- Fixed post on which a 10.5 kg camera head turns without end. Heights in mm, from the floor of the cast base's well.
- Floor: 9 thick, with a 46 bore; four M5 screws come from below at a radius of 30.
- Bearings: two of 35 bore, 9 to 23 and 45 to 59, with a spacer between their inner rings.
- Worm wheel: 25 bore, 59 to 83, key 8 x 7 x 16; it stands still and takes 15 N m from the drive.
- A KM5 nut (M25 x 1.5, 7 thick) clamps wheel, rings and spacer downward.
- The turning hub begins at 8, from a radius of 31 outward.
- A slip ring is inserted from below: body 22 across and 30 long, flange on three M3 screws at a radius of 17.5. Its leads go up through the post.
- A push of 200 N may act at 162.
- 60 a year.

Strength isn't the issue: 200 N x 162 mm = 32 N m on a journal of 35 mm with a 22.5 mm bore gives 9 MPa. The slip ring and the row of clamped parts set the shape.

The post is turned from C45. A 72 mm flange, 7 mm thick, lies on the well's floor and ends 1 mm below the turning hub. A 46 mm spigot centres it, and the M5 threads go right through. Above, a step of 41 mm carries the lower inner ring.

The bearing journal ends at 58.5, half a millimetre below the upper ring's face, so the wheel surely presses on the ring and not on the post. Then come the 25 mm seat with its keyway, a groove for the threading tool, and the nut's thread from 83 to 91.

The wide bore runs up to 30 and takes the slip ring; beyond it 12 mm is enough for the leads, and leaves metal under the keyway.

The part in CadQuery (millimetres):

```python
"""Pan spindle."""

import cadquery as cq

KEY = (8, 7, 16, 4)
PAN_BEARING = (35, 62, 14)
SPINDLE_PILOT, SPINDLE_BOLT_R, SLIP_BOLT_R, SLIP_THREAD, SHAFT_D, SHAFT_BORE = 46, 30, 17.5, 7, 25, 12
SHAFT_R, PAN_JOURNAL_R = SHAFT_D / 2 - 0.01, PAN_BEARING[0] / 2 - 0.01  # inner rings and hubs slide on (g6)
PAN_BEARING_Z = (9, 45)
PAN_KEY_Z = 70
SPINDLE_THREAD = (83, 91)
SPINDLE = [(11.25, -7, -0.5), (SPINDLE_PILOT / 2 - 0.02, -7, -0.5), (SPINDLE_PILOT / 2 - 0.02, 0), (36, 0, -0.5), (36, 7, -0.5), (20.5, 7), (20.5, PAN_BEARING_Z[0]),
           (PAN_JOURNAL_R, PAN_BEARING_Z[0]), (PAN_JOURNAL_R, 58.5, -0.5), (SHAFT_R, 58.5), (SHAFT_R, 80), (11.4, 80), (11.4, SPINDLE_THREAD[0]), (SHAFT_D / 2, SPINDLE_THREAD[0]),
           (SHAFT_D / 2, SPINDLE_THREAD[1], -1.2), (SHAFT_BORE / 2, SPINDLE_THREAD[1], -1), (SHAFT_BORE / 2, 30), (11.25, 30)]
PITCH = {3: 0.5, 4: 0.7, 5: 0.8, 6: 1, 8: 1.25}
TAP_DRILL = {3: 2.5, 4: 3.3, 5: 4.2, 6: 5, 8: 6.8}


def eased(corners):
    """The points of an outline with corners (r, z); a negative third number chamfers the corner."""
    points, path = [cq.Vector(c[0], c[1]) for c in corners], []
    for k, corner in enumerate(corners):
        here = points[k]
        if len(corner) > 2:
            cut = -corner[2]
            back = (points[k - 1] - here).normalized()
            on = (points[(k + 1) % len(points)] - here).normalized()
            path += [here + back * cut, here + on * cut]
        else:
            path.append(here)
    return [(p.x, p.y) for p in path]


def pilot_depth(m, depth):
    return depth + 3 * PITCH[m]


# The half section (r, z), round about z
spindle = cq.Workplane("XZ").polyline(eased(SPINDLE)).close().revolve(360, (0, 0, 0), (0, 1, 0))

spindle = (
    spindle.copyWorkplane(cq.Workplane("XY", origin=(0, 0, SPINDLE[4][1])))
    .polarArray(SPINDLE_BOLT_R, 45, 360, 4)
    .hole(5, SPINDLE[4][1])
)

# Blind threads, drilled three pitches deeper.
under = cq.Workplane(cq.Plane(origin=(0, 0, SPINDLE[0][1]), xDir=(1, 0, 0), normal=(0, 0, -1)))
for d, depth in [(3, SLIP_THREAD), (TAP_DRILL[3], pilot_depth(3, SLIP_THREAD))]:
    spindle = spindle.copyWorkplane(under).polarArray(SLIP_BOLT_R, 0, 360, 3).hole(d, depth)

keyseat = (
    cq.Workplane("YZ", origin=(SHAFT_D / 2 - KEY[3], 0, PAN_KEY_Z))
    .slot2D(KEY[2], KEY[0], 90)
    .extrude(KEY[1])
)

result = spindle.cut(keyseat)
```
